One hole is left open when the catch has been dropped into our wheel lock. Close it permanently, and use the same piece to keep the zinc housing from moving on its steel tube.

All heights are from the tube's axis. An 8.00 mm hole runs through the housing and the tube's wall, which lies between 6.5 and 8 mm. The housing has a 9.1 mm counterbore with its floor at 8.4 mm, and its top rib crests at 10.3 mm, falling to about 8.6 mm at the hole's two sides. A toothed rod slides inside the tube, so nothing may project below 6.5 mm.

When the lock is forced, the housing pushes along the tube with about 320 N. The outside is visible and lives in a damp car. Thieves will try to lever it out. Annual need: 100,000.

A short headed pin does both jobs. It is cold headed in C10C steel, knurled on the shank, and painted on top.

The shank is 8.08 mm across, a press fit in the 8 mm hole. It is 1.7 mm long, so with the head on its seat it ends at 6.7 mm, 0.2 mm clear of the tube's bore. The head sets that depth, not the press operator. A lead-in 0.3 mm high starts it straight.

At 320 N the shear is only 320 / 51 mm² = 6 MPa, so the diameter follows the hole rather than the load.

The head is 9 mm across and 1.4 mm thick. It drops into the counterbore with 0.05 mm all round. Its top stays 0.5 mm below the rib's crest, but at the two sides it stands about 1.2 mm proud, so levering it out is to be tested. Its edge is chamfered 0.3 mm.

The model, in CadQuery:

```python
"""Plug."""

import cadquery as cq

PAWL_BORE = 8
PLUG_HEAD_D = 9
PLUG_HEAD_H = 1.4
PLUG_D, PLUG_L = PAWL_BORE + 0.08, 1.7  # the knurled shank; the head stops it short of the tube's bore


def plug_outline():
    """The underside of its head is at z = 0."""
    r, head = PLUG_D / 2, PLUG_HEAD_D / 2
    return [(0, -PLUG_L), (r - 0.2, -PLUG_L), (r, 0.3 - PLUG_L), (r, 0), (head, 0), (head, PLUG_HEAD_H - 0.3), (head - 0.3, PLUG_HEAD_H), (0, PLUG_HEAD_H)]


result = cq.Workplane("XZ").polyline(plug_outline()).close().revolve(360, (0, 0, 0), (0, 1, 0))
```
